This part hangs behind the wearer's back on a walking exoskeleton and carries its electrics. Heights are from the hip axis, widths from the middle, plus to the wearer's left.

- Cross rail in front: M5 threads at ±52, heights 137 and 167.
- Plastic cover behind: 180 x 180 mm, corners R38, centred at 40; M3 screws at ±83, heights 13 and 63.
- Battery: 134 x 70 x 57 mm, corners R9, 1.15 kg, centred at 5. Its strap has M3 screws at ±16, heights -39 and 49, with feet 10 mm behind your front face.
- Circuit board: 150 x 68 mm, upper corners R20, centred at 89, in the plane of the strap's feet; M3 screws at -58, -18 and 58, heights 61 and 117.
- Frame for a spare pack: M3 screws at ±30, heights 173 and 218.
- A 6 mm cable leaves at each side at height -4, in a slide-in grommet 14 wide and 12 deep. Its plug is larger than the grommet.

Pads are glued to the front. We build 20 a year.

Everything here refers to one flat front face, so I mill the plate and its tub from one piece of 6061-T6. The loads are small and a folded box could have pressed-in standoffs for posts, but its walls would have to be welded to follow the cover's R38 corners, and the cover's screws would still need brackets.

The upper part is 5 mm thick and narrows from 180 to 104 mm at height 240, enough for the rail's screws and the spare pack's frame. The lower part is a tub 16 mm deep that matches the cover's outline, with 3 mm walls and a 4 mm floor. Lugs on its side walls take the cover's screws.

Board and strap stand on 7 mm posts that end in the same plane, 10 mm behind the front. The battery sinks 1.5 mm into the floor, in a pocket 1 mm larger than itself, so the strap need not keep it from sliding.

The cables leave through notches open at the tub's rim. A closed hole would have to be large enough for the plugs; here the grommet slides in with the cable already in it.

The part in FreeCAD (millimetres):

```python
"""Back plate. Hangs from the rail; its lower part is the tub of the control box. Z = 0 faces the wearer."""

import math

import FreeCAD as App
import Part
from FreeCAD import Vector

CLEARANCE = {2: 2.4, 3: 3.4, 4: 4.5, 5: 5.5, 6: 6.6}  # ISO 273 medium
WALL = 3
BOSS_D = 7
BAR_HIGH = 60
BAR_LEVEL = 91
HINGE_GAP = 1
RAIL_LEVEL = BAR_LEVEL + BAR_HIGH + HINGE_GAP
BACK_SCREWS = [(x, y) for x in (-52, 52) for y in (-15, 15)]
BACK_THICK, BACK_TOP, TUB_DEPTH, TUB_FLOOR, TUB_BOSS = 5, 240, 16, 4, 10
BOX_SIZE = 180
BOX_R = 38
BOX_LEVEL = 40
BOX_SCREWS = [(x, y) for x in (-83, 83) for y in (-27, 23)]
GROMMET_Y, GROMMET = -4, (14, 12)
DOCK_LEVEL = 195.5
DOCK_SCREWS = [(x, y) for x in (-30, 30) for y in (-22.5, 22.5)]
BATTERY = (134, 70, 57)
BATTERY_LEVEL = 5
BATTERY_SEAT = 2.5
STRAP_SCREWS = [(x, y) for x in (-16, 16) for y in (-44, 44)]
MAIN_LEVEL = 89
MAIN_SCREWS = [(x, y) for x in (-58, 18, 58) for y in (-28, 28)]
UP, DOWN = Vector(0, 0, 1), Vector(0, 0, -1)


def at(spots, z, dy=0):
    return [Vector(x, y + dy, z) for x, y in spots]


def layer(face, z0, z1):
    return face.translated(Vector(0, 0, z0)).extrude(Vector(0, 0, z1 - z0))


def polygon(points):
    """A face from corners of (x, y, radius), counterclockwise."""
    spots = [Vector(x, y, 0) for x, y, r in points]
    starts, ends, arcs = [], [], []
    for i, p in enumerate(spots):
        r = points[i][2]
        if not r:
            starts.append(p)
            ends.append(p)
            arcs.append(None)
            continue
        u = (spots[i - 1] - p).normalize()
        v = (spots[(i + 1) % len(spots)] - p).normalize()
        turn = u.getAngle(v) / 2
        reach = r / math.tan(turn)
        middle = p + (u + v).normalize() * (r / math.sin(turn) - r)
        starts.append(p + u * reach)
        ends.append(p + v * reach)
        arcs.append(Part.Arc(starts[-1], middle, ends[-1]).toShape())
    edges = []
    for i, arc in enumerate(arcs):
        if arc:
            edges.append(arc)
        edges.append(Part.LineSegment(ends[i], starts[(i + 1) % len(spots)]).toShape())
    return Part.Face(Part.Wire(edges))


def centred(width, height, r=0, y=0):
    w, h = width / 2, height / 2
    return polygon([(-w, y - h, r), (w, y - h, r), (w, y + h, r), (-w, y + h, r)])


def slot(x0, x1, y, width):
    """A slot along X; x0 and x1 are the centres of its ends."""
    x0, x1 = min(x0, x1), max(x0, x1)
    r = width / 2
    a, b = Vector(x0, y - r, 0), Vector(x1, y - r, 0)
    c, d = Vector(x1, y + r, 0), Vector(x0, y + r, 0)
    sides = [
        Part.LineSegment(a, b),
        Part.Arc(b, Vector(x1 + r, y, 0), c),
        Part.LineSegment(c, d),
        Part.Arc(d, Vector(x0 - r, y, 0), a),
    ]
    return Part.Face(Part.Wire([side.toShape() for side in sides]))


def holes(spots, out, d, depth):
    """Holes that enter at the spots, against the direction out."""
    return [Part.makeCylinder(d / 2, depth, spot, out * -1) for spot in spots]


def clear_holes(spots, out, m, depth):
    return holes(spots, out, CLEARANCE[m], depth)


half, bottom = BOX_SIZE / 2, BOX_LEVEL - BOX_SIZE / 2

outline = polygon([
    (half, bottom, BOX_R), (half, 118, BOX_R), (52, BACK_TOP, 22),
    (-52, BACK_TOP, 22), (-half, 118, BOX_R), (-half, bottom, BOX_R),
])
part = layer(outline, -BACK_THICK, 0)
part = part.cut(layer(centred(70, 14, 4.2, RAIL_LEVEL - 3), -BACK_THICK, 0))
part = part.fuse(layer(centred(BOX_SIZE, BOX_SIZE, BOX_R, BOX_LEVEL), -TUB_DEPTH, -BACK_THICK)).removeSplitter()

room = layer(centred(BOX_SIZE - 2 * WALL, BOX_SIZE - 2 * WALL, BOX_R - WALL, BOX_LEVEL), -TUB_DEPTH, -TUB_FLOOR)
for x, y in BOX_SCREWS:
    room = room.cut(layer(slot(x, 2 * x, y + BOX_LEVEL, 8), -TUB_DEPTH, -TUB_FLOOR))
# the upright edges where the screw bosses meet the side walls
mouths = [
    e for e in room.Edges
    if e.BoundBox.ZLength > 1
    and abs(abs(e.CenterOfMass.x) - (half - WALL)) < 0.01
    and any(abs(abs(e.CenterOfMass.y - y - BOX_LEVEL) - 4) < 0.01 for x, y in BOX_SCREWS)
]
room = room.makeFillet(3.2, mouths)
part = part.cut(room)

posts = [(-x, y + MAIN_LEVEL) for x, y in MAIN_SCREWS] + [(x, y + BATTERY_LEVEL) for x, y in STRAP_SCREWS]
part = part.multiFuse([Part.makeCylinder(BOSS_D / 2, TUB_BOSS - TUB_FLOOR, spot) for spot in at(posts, -TUB_BOSS)])
part = part.removeSplitter()
part = part.cut(layer(centred(BATTERY[0] + 1, BATTERY[1] + 1, 8.5, BATTERY_LEVEL), -TUB_FLOOR, -BATTERY_SEAT))
for x in (half - WALL, -half):  # the leg cables leave by notches instead of closed slots, so that their plugs needn't pass
    corner = Vector(x, GROMMET_Y - GROMMET[0] / 2, -TUB_DEPTH)
    part = part.cut(Part.makeBox(WALL, GROMMET[0], TUB_DEPTH - TUB_FLOOR, corner))

drills = holes(at(posts, -TUB_BOSS), DOWN, 3, TUB_BOSS)
drills += holes(at(BOX_SCREWS, -TUB_DEPTH, BOX_LEVEL), DOWN, 3, 11)
drills += holes(at(DOCK_SCREWS, 0, DOCK_LEVEL), UP, 3, BACK_THICK)
drills += clear_holes(at(BACK_SCREWS, 0, RAIL_LEVEL), UP, 5, BACK_THICK)
part = part.cut(drills)

result = part.removeSplitter()
Part.show(result)
```
